This part tops two lift rods and carries a hinged frame over a gel. The frame lies level in use, swings up to 100° and rests there. It must lift out by hand when upright, but never when level.

Datum: midway between the rods, at the level where the frame's rails rest; y to the rear. The rods are 8 mm, at x = ±30, with M3 threaded ends. The rails are 16 mm high with outer faces at x = ±68, and end at y = 31. From y = 11 back, hubs widen them to x = ±70. Trunnions at y = 17, z = 8 reach x = ±73; they are 6 mm round with flats 3 mm apart, level when the frame is.

The frame weighs about 2.5 N, centred 100 mm ahead of the trunnions. Rod guides below limit the underside to z = -3, and another frame reaches back to y = -40. Buffer and 70% ethanol get everywhere. 400 a year.

The head needs a shelf for the rails and two cheeks for the trunnions, so I fold it as a U from 2 mm stainless 304. At that thickness it clears the rod guides by 1 mm.

The shelf's front edge lies 41 mm ahead of the trunnions. It carries 2.5 x 100 / 41 = 6 N, so the trunnions pull upward with about 3.5 N and must be held down. Each sits in a 6.2 mm bore with a 3.6 mm slot above. Level, its 6 mm width can't pass; upright, its 3 mm flats can. The slot widens to 7.5 mm at the top to lead them in.

The shelf's rear edge is 9.9 mm ahead of the trunnions. The raised rails lean on it at 100°, so no separate stop is needed.

The cheeks stand 0.3 mm outside the hubs, and the bends begin just outside the rails. The bores are drilled after folding, in a jig, so that they line up.

CAD program (FreeCAD, mm):

```python
"""Lift head. The datum between the rods lies at x = 0, y = 88, z = 18 here; the axes point the same way."""

import FreeCAD as App
import Part
from FreeCAD import Vector
from math import cos, radians, sin

GAP = 0.3
UPPER_Z = 18
RAIL_H = 16
CARRIER_HALF = 68
PIVOT, RAISED, TRUNNION_D, TRUNNION_FLATS = (105, UPPER_Z + RAIL_H / 2), 100, 6, 3
LIFT_Y = 88
HEAD_T = 2
HEAD_FRONT = 64
LIFT_RODS = [(-30, LIFT_Y), (30, LIFT_Y)]


def bent(x, z, height, y0, y1, r, t):
    """Sheet bent along a middle line, with inside radius r."""
    cx, cz = x - t / 2 - r, z + t / 2 + r  # centre of the bends
    top = z + height

    def line(a, b):
        return Part.LineSegment(Vector(a[0], y0, a[1]), Vector(b[0], y0, b[1])).toShape()

    def bend(side, radius):
        m = radius * cos(radians(45))
        return Part.Arc(
            Vector(side * (cx + radius), y0, cz),
            Vector(side * (cx + m), y0, cz - m),
            Vector(side * cx, y0, cz - radius),
        ).toShape()

    def skin(radius):
        return [
            line((-cx - radius, top), (-cx - radius, cz)),
            bend(-1, radius),
            line((-cx, cz - radius), (cx, cz - radius)),
            bend(1, radius),
            line((cx + radius, cz), (cx + radius, top)),
        ]

    right = line((cx + r + t, top), (cx + r, top))
    left = line((-cx - r, top), (-cx - r - t, top))
    wire = Part.Wire(skin(r + t) + [right] + skin(r)[::-1] + [left])
    return Part.Face(wire).extrude(Vector(0, y1 - y0, 0))


x, z, past = CARRIER_HALF + GAP + 1.5 * HEAD_T, UPPER_Z - HEAD_T / 2, radians(RAISED - 90)
back = PIVOT[0] - (RAIL_H / 2 + (RAIL_H / 2 + HEAD_T) * sin(past)) / cos(past)

head = bent(x, z, 8, HEAD_FRONT, back, HEAD_T, HEAD_T)
cheeks = [
    Part.makeBox(HEAD_T, PIVOT[0] + 8 - HEAD_FRONT, RAIL_H - HEAD_T,
                 Vector(s * x - HEAD_T / 2, HEAD_FRONT, UPPER_Z + HEAD_T))
    for s in (-1, 1)
]
head = head.multiFuse(cheeks).removeSplitter()

width = TRUNNION_FLATS + 0.6
slot = Part.makeBox(160, width, RAIL_H, Vector(-80, PIVOT[0] - width / 2, PIVOT[1]))
corners = [(0, TRUNNION_D / 2), (6, RAIL_H - 5), (-6, RAIL_H - 5), (0, TRUNNION_D / 2)]
lead_in = Part.Face(Part.makePolygon([Vector(-80, PIVOT[0] + a, PIVOT[1] + b) for a, b in corners]))
lead_in = lead_in.extrude(Vector(160, 0, 0))  # lead-in
head = head.cut(slot.fuse(lead_in))

for rod_x, rod_y in LIFT_RODS:
    head = head.cut(Part.makeCylinder(3.4 / 2, UPPER_Z, Vector(rod_x, rod_y, 0)))

# Holes that are drilled afterwards, in a jig.
for s in (-1, 1):
    head = head.cut(Part.makeCylinder((TRUNNION_D + 0.2) / 2, 5,
                                      Vector(s * (CARRIER_HALF + 5), *PIVOT), Vector(-s, 0, 0)))

result = head.removeSplitter()
Part.show(result)
```
